Requirements for the piece that holds a thruster's bearings in their housing:
- It presses on the outer ring of a 626 bearing (19 mm outside) and must not touch the inner ring.
- Distances count back from that bearing's rear face. The housing is bored 19 mm at the bearing and has an M22 x 1 thread from 9 to 21 mm.
- A 14 mm shaft coupling turns inside it and must run free.
- Screw heads on the next part begin 23.5 mm back.
- Axial load: 24 N of propeller thrust plus 3 N of water pressure on the shaft, reversing often.
- It is fitted and removed from the rear only, with the shaft in place.
- Dry, inside a sealed can. Five are needed a year.

Twenty-seven newtons is nothing for an M22 thread; the shape comes from reaching past the coupling. A hollow screw does it. The 15.5 mm bore leaves 0.75 mm all round the coupling, and the front face bears only on the bearing's outer ring.

The sleeve is 20 mm long. Its rear 10.5 mm carries the M22 x 1 thread, and the front 9.5 mm is a plain nose, 18.6 mm across, that enters the 19 mm bore. It ends 3.5 mm short of the screw heads.

A slot 3 mm wide and 2 mm deep across the rear face takes a pin spanner that clears the coupling. Since thrust reverses, the thread goes in with locking fluid.

It is turned from 6061-T6 bar, slotted and tumbled. In dry air it needs no anodising.

The model, in build123d:

```python
"""Bearing sleeve. Screws into the housing against the rear bearing's outer ring; slotted for a pin spanner.
Z runs forward from the slotted rear face; the bearing's rear face lies at z = 20."""

from build123d import *

BEARING_D = 19
SLEEVE_THREAD, SLEEVE_L, SLEEVE_THREAD_L, SLEEVE_BORE, SLEEVE_SLOT = 22, 20, 10.5, 15.5, (3, 2)
ON_BASE = (Align.CENTER, Align.CENTER, Align.MIN)


def outline(points, plane=Plane.XY):
    """A polygon; a third number rounds that corner."""
    with BuildSketch(plane) as sketch:
        area = sum(a[0] * b[1] - a[1] * b[0] for a, b in zip(points, points[1:] + points[:1]))
        Polygon(*[p[:2] for p in (points if area > 0 else points[::-1])], align=None)
        for p in points:
            if len(p) > 2 and p[2]:
                fillet(sketch.vertices().sort_by_distance((p[0], p[1], 0))[0], p[2])
    return sketch.sketch


def section(points):
    """Half the section of a round piece, from (diameter, z) or (diameter, z, corner radius)."""
    return outline([(p[0] / 2, *p[1:]) for p in points], Plane.XZ)


tip = BEARING_D - 0.4
with BuildPart() as sleeve:
    revolve(section([(SLEEVE_BORE, 0), (SLEEVE_THREAD - 1.6, 0), (SLEEVE_THREAD, 0.8), (SLEEVE_THREAD, SLEEVE_THREAD_L - 0.8), (SLEEVE_THREAD - 1.6, SLEEVE_THREAD_L), (tip, SLEEVE_THREAD_L),
                     (tip, SLEEVE_L - 0.3), (tip - 0.6, SLEEVE_L), (SLEEVE_BORE, SLEEVE_L)]), Axis.Z)
    Box(SLEEVE_THREAD + 2, *SLEEVE_SLOT, align=ON_BASE, mode=Mode.SUBTRACT)

result = sleeve.part
```
